Design the short post that joins a desk lamp's base to its tilting arm. Datum: the pivot axis; distances run down from it.
- The arm ends in a fork 13 mm wide and 15 mm thick, with a 6.1 mm slot. Its cheeks end in a 6.5 mm radius about the pivot and extend 21 mm up the arm.
- In the slot, a 0.5 mm friction washer, 13 mm across, lies on each side of the post. An M5 screw passes through and clamps with about 1000 N.
- The arm must stop at 70 degrees forward and 98 degrees back from upright.
- A collar with an 8.2 mm hole has its top at 28.4 mm. Below it, an 8.2 mm hole in iron ends at 62 mm, where a 0.5 mm washer and an M8 nut, 6.8 mm high, pull up at 4 N m.
- The table is at 92 mm.
- Moment at the pivot: 1.4 N m, up to 3 if the joint is forced.
- 1,000 a year, visible, aged brass look.

Pivot, stops and tail share one load path, so the stem is one piece of brass C360, turned and milled from 13 mm square bar.

The tongue is 5 mm thick, which with two washers leaves 0.1 mm in the slot. Its eye is 13 mm across with a 5.1 mm hole. Each face is hollowed 0.3 mm deep over 8 mm, so the washers bear on the outer rim, where friction has the longest lever, and stray grease from the screw stays inside.

Beside the tongue the square foot is cut to the fork's outline at both end positions. The cheeks land flat on these shoulders and not on an edge. Around the eye, 0.3 mm stays free.

Below the foot a 10 mm round runs to the shoulder at 28.4 mm. The 8 mm tail ends at 72 mm, 2.7 mm past the nut, and 20 mm above the table.

CAD program (CadQuery, mm):

```python
"""Stem, drawn upside down: z runs down from the pivot axis. PIVOT_Z, CROWN_Z and TAIL_Z are heights above the table."""

import cadquery as cq

PIVOT_Z = 92
IPS = (10, 0.94, 9.1)  # lamp thread: diameter, pitch, core hole; the stem has no such thread and takes only the 10 mm, for its plain round
M8 = (8, 1.25, 6.8)
EDGE = 0.5
CROWN_Z = 60
BASE_T = 0.6
COLLAR_H = 3
TAIL_Z = 20
JOINT_W = 13
FORK_T = 15
FORK_L = 21
TONGUE_T = 5
PIVOT_HOLE = 5.1
HOLLOW_D, HOLLOW_DEPTH = 8, 0.3  # the tongue bears on its rim only, and stray grease stays within
EYE_ROOM, FOOT, FOOT_D, FOOT_R = 13.6, 15, 19, 4
FORWARD, BACKWARD = 70, 98
TUBE_D = IPS[0]
STEM_SEAT, STEM_L = PIVOT_Z - CROWN_Z - BASE_T - COLLAR_H, PIVOT_Z - TAIL_Z


def rod(d, z0, z1):
    """A cylinder on the axis."""
    return cq.Workplane("XY", origin=(0, 0, z0)).circle(d / 2).extrude(z1 - z0)


def tongue(*stops):
    """The flat eye on its square foot. At either stop the fork's cheeks lie flat on its shoulders."""
    foot = rod(FOOT_D, 0, FOOT).faces(">Z").edges().fillet(FOOT_R)
    foot = foot.intersect(cq.Workplane("XY").rect(JOINT_W, JOINT_W).extrude(FOOT))

    room = cq.Workplane("XZ").circle(EYE_ROOM / 2).extrude(FORK_T / 2, both=True)
    for angle in stops:
        room = room.union(
            cq.Workplane("XZ")
            .transformed(rotate=(0, 0, angle))
            .center(0, -FORK_L / 2)
            .rect(JOINT_W, FORK_L)
            .extrude(FORK_T / 2, both=True)
        )
    room = room.cut(cq.Workplane("XY").box(4 * FORK_L, TONGUE_T, 4 * FORK_L))

    eye = cq.Workplane("XZ").circle(JOINT_W / 2).extrude(TONGUE_T / 2, both=True)
    pivot = cq.Workplane("XZ").circle(PIVOT_HOLE / 2).extrude(FORK_T, both=True)
    body = foot.cut(room).union(eye).cut(pivot)
    for side in ("XZ", "ZX"):
        body = body.cut(
            cq.Workplane(side)
            .workplane(offset=TONGUE_T / 2 - HOLLOW_DEPTH)
            .circle(HOLLOW_D / 2)
            .extrude(HOLLOW_DEPTH)
        )
    return body


result = (
    tongue(FORWARD, -BACKWARD)
    .union(rod(TUBE_D, FOOT, STEM_SEAT))
    .union(rod(M8[0], STEM_SEAT, STEM_L).faces(">Z").edges().chamfer(2 * EDGE))
)
```
